Lead note for the servo's output gear: it turns the steering horn, 100,000 a year, in wet cars, where every gram counts. Datum: the start of the flat on the sensor's shaft, which must turn with the gear without play. The shaft is 1.4 mm, its flat 0.4 from the axis and 5 long.

A steel pinion 6.5 mm away drives it: 7 teeth, module 0.5, 25 degrees, 0.72 mm thick, up to 4.8. At mid-travel the shaft's flat faces away from it. Below, a steel gear on the sensor's shaft ends at -0.05 and takes any push on the horn, and the pinion's own wheel, 10.6 mm across, ends at -0.2. Stall is 0.23 N m. The cover's thrust face is at 4.85. Its bore is 7.25 mm from 5.4 to 7.85, with a 6 x 0.8 O-ring in the top 1.1, then a 6.3 mm hole to 8.35. The horn seats at 8.75: 25-tooth spline, 5.9 mm, with a 2.5 mm thread-forming screw.

Travel must stop at ±100 degrees against a block in the cover, 52 degrees each side of the pinion, in a track of radius 4.45 to 5.45 with its ceiling at 6.0.

Weight speaks for plastic, and the wide last mesh allows it. The wheel has 19 teeth with a 4.8 mm face. At 0.23 / 0.00475 = 48 N its 0.96 mm roots bend at 49 MPa, and an estimated 64 with the notch. Moist PA6-GF30 bears 105. Wheel, journal, stem and spline are one moulding.

The journal is 7.13 mm. Its 0.12 mm of play leaves room for nylon to swell in the wet. Above it a 6 mm stem carries the O-ring.

The D socket is 0.015 mm tight a side, so it presses on the sensor's shaft without play. A ring 1 mm wide and 2.7 deep is cored out round it to thin the thick hub. The horn's screw gets a 2 mm hole, 5.5 deep, which ends 1.65 mm above the socket.

A nub 56 degrees wide meets the block at ±100 degrees. It stands on a web across teeth that never reach the pinion.

The model, in build123d:

```python
"""Output gear, built from z = 0 at the start of the shaft's flat, with the pinion toward +x.

The levels DECK_TOP, TOWER_Z, WHEEL_Z and those worked out from them count from the servo's bottom face, 22.45 lower.
"""

import math
from build123d import *

DRAFT = 0.6
SLIP = 0.1  # small clearance, as between the nub and the cover's sleeve
DECK_TOP = 18.2
PAD_H = 0.2
LEAD_IN = 0.3
TOWER_Z = 30.8
MODULE = (0.2, 0.25, 0.3, 0.5)
PRESSURE_ANGLE = (20, 20, 20, 25)
WHEEL_TEETH = (52, 42, 34, 19)
WHEEL_FORM = ((1.06, 0.6, 1.75), (0.95, 0.55, 1.75), (1.03, 0.68, 1.6), (1.58, 0.85, 1.15))
WHEEL_ROOT = 0.5
FACE = (0.9, 1.5, 1, 4.8)
WHEEL_GAP, END_PLAY = 0.2, 0.05  # the servo's gears stand in two stacks, each with three times this end play
WHEEL_Z = [DECK_TOP + PAD_H + END_PLAY]  # the wheels' undersides
for face in FACE[:3]:
    WHEEL_Z.append(WHEEL_Z[-1] + face + WHEEL_GAP)
WHEEL_TOP = WHEEL_Z[3] + FACE[3]
BEARING_Z = WHEEL_TOP + END_PLAY  # the cover's thrust face over both stacks
PIN_BEVEL = 0.1
POT_SHAFT_D = 1.4
POT_FLAT = 0.4
POCKET_D, POCKET_DRAFT = 1.4, 10
POCKET_X, POCKET_DEPTH = (2.2, 3.1, 2.5, 3.15), (0.4, 0.5, 0.5, 0.5)
SPLINE_TEETH, SPLINE_D, SPLINE_ROOT_D, SPLINE_H = 25, 5.9, 5.4, 3.4
HORN_HOLE_D = 2
HORN_HOLE_DEPTH = 5.5
BORE_D, BEARING_L = 7.25, 1.35
JOURNAL_PLAY = 0.12  # with room for the nylon to swell
MOUTH_H = 0.55
JOURNAL_TOP = BEARING_Z + MOUTH_H + BEARING_L
STEM_D = 6
STEM_TOP = TOWER_Z + 0.4
SLEEVE_R = 4.45
NUB_R, NUB_ANGLE, NUB_H = 5.3, 56, 1
CORING_D, CORING_W, CORING_DEPTH = 4.4, 1, 2.7
KEY_GRIP = 0.015  # a side and on the flat: the D socket is pressed on the potentiometer's shaft
POT_KEY_L = 5
BOTTOM = (Align.CENTER, Align.CENTER, Align.MIN)


def polar(radius, angle):
    return radius * math.cos(angle), radius * math.sin(angle)


def level(z):
    return Plane.XY.offset(z)


def gear_outline(teeth, stage, form, root_round, meshes_at):
    """Involute spur teeth with full-round roots. At 0 degrees a tooth points to the mate, at 180 a gap."""
    thickness, addendum, dedendum = form
    module, alpha = MODULE[stage], math.radians(PRESSURE_ANGLE[stage])
    base = module * teeth / 2 * math.cos(alpha)
    root, tip = module * (teeth / 2 - dedendum), module * (teeth / 2 + addendum)
    foot = root + root_round * module
    at_base = thickness / teeth + math.tan(alpha) - alpha
    first, last = (math.sqrt(max((r / base) ** 2 - 1, 0)) for r in (foot, tip))
    rolls = [math.sqrt(first**2 + (last**2 - first**2) * k / 4) for k in range(5)]
    flank = [(base * math.hypot(1, roll), at_base - roll + math.atan(roll)) for roll in rolls]  # radius, half the tooth's angle
    pitch = 2 * math.pi / teeth
    edges = []
    for k in range(teeth):
        centre = k * pitch + (math.pi + pitch / 2 if meshes_at else 0)
        rising, falling, following = ([polar(r, centre + step + side * half) for r, half in flank] for step, side in ((0, -1), (0, 1), (pitch, -1)))
        edges += [Edge.make_spline([Vector(p) for p in side]) for side in (rising, falling)]
        edges.append(Edge.make_three_point_arc(rising[-1], polar(tip, centre), falling[-1]))
        edges.append(Edge.make_three_point_arc(falling[0], polar(root, centre + pitch / 2), following[0]))
    face = Face(Wire(edges))
    return face if face.normal_at().Z > 0 else -face


def wheel_outline(stage):
    return gear_outline(WHEEL_TEETH[stage], stage, WHEEL_FORM[stage], WHEEL_ROOT, 180 if stage == 2 else 0)


def sector_outline(z, inner, outer, start, end):
    with BuildSketch(level(z)) as outline:
        Circle(outer)
        Circle(inner, mode=Mode.SUBTRACT)
        Polygon((0, 0), *[polar(2 * outer, math.radians(angle)) for angle in sorted((start, end))], align=None, mode=Mode.INTERSECT)
    return outline.sketch


def key_outline(z, grip=0):
    """The potentiometer shaft's D section."""
    with BuildSketch(level(z)) as outline:
        Circle(POT_SHAFT_D / 2 - grip)
        with Locations((grip - POT_FLAT, 0)):
            Rectangle(POT_SHAFT_D, 2 * POT_SHAFT_D, align=(Align.MAX, Align.CENTER), mode=Mode.SUBTRACT)
    return outline.sketch


def drafted(outline, height, angle=DRAFT):
    """The level outline drawn up or down, narrowing as it goes."""
    solids = []
    for face in outline.faces():
        with BuildPart() as prism:
            extrude(face, amount=height, dir=(0, 0, 1))
            sides = prism.faces() - prism.faces().filter_by(Plane.XY)
            draft(sides, level(face.center().Z), math.copysign(angle, height))
        solids.append(prism.solid())
    return solids


def gate_pocket(stage):
    """The room that is sunk round the gate of one stage's wheel, from z = 0 at its underside"""
    with BuildSketch() as outline:
        with Locations((POCKET_X[stage], 0)):
            Circle(POCKET_D / 2)
    return drafted(outline.sketch, POCKET_DEPTH[stage], POCKET_DRAFT)


stem_top = STEM_TOP - WHEEL_Z[3]
with BuildPart() as gear:
    extrude(wheel_outline(3), amount=FACE[3])
    with Locations((0, 0, FACE[3])):
        Cylinder((BORE_D - JOURNAL_PLAY) / 2, JOURNAL_TOP - WHEEL_TOP, align=BOTTOM)
        Cylinder(STEM_D / 2, STEM_TOP - WHEEL_TOP, align=BOTTOM)
    # The stop's nub stands on a web across the teeth that never mesh
    for inner, height in ((STEM_D / 2, -NUB_H), (SLEEVE_R + SLIP, NUB_H)):
        extrude(sector_outline(FACE[3], inner, NUB_R, 180 - NUB_ANGLE / 2, 180 + NUB_ANGLE / 2), amount=height)
    # Spline, with a lead-in for the horn
    with BuildPart():
        with BuildSketch(level(stem_top)):
            tooth = ((SPLINE_ROOT_D, -0.42), (SPLINE_D, -0.13), (SPLINE_D, 0.13), (SPLINE_ROOT_D, 0.42))
            Polygon(*[polar(d / 2, 2 * math.pi * (k + part) / SPLINE_TEETH) for k in range(SPLINE_TEETH) for d, part in tooth], align=None)
        extrude(amount=SPLINE_H)
        with Locations((0, 0, stem_top)):
            Cone(SPLINE_D / 2 + SPLINE_H - LEAD_IN, SPLINE_D / 2 - LEAD_IN, SPLINE_H, align=BOTTOM, mode=Mode.INTERSECT)
    with Locations((0, 0, stem_top + SPLINE_H)):
        CounterSinkHole(HORN_HOLE_D / 2, HORN_HOLE_D / 2 + LEAD_IN, HORN_HOLE_DEPTH, 90)
    # D socket, whose floor stops on the end of the potentiometer's shaft, and a ring cored out round it
    extrude(key_outline(0, KEY_GRIP), amount=POT_KEY_L, mode=Mode.SUBTRACT)
    Cone(POT_SHAFT_D / 2 + PIN_BEVEL, POT_FLAT - SLIP, 2 * LEAD_IN, align=BOTTOM, mode=Mode.SUBTRACT)
    with BuildSketch(Plane.XZ):
        with Locations((CORING_D / 2, 0)):
            Trapezoid(CORING_W, CORING_DEPTH, 88, align=(Align.CENTER, Align.MIN))
    revolve(axis=Axis.Z, mode=Mode.SUBTRACT)
    add(gate_pocket(3), mode=Mode.SUBTRACT)

result = gear.part
```
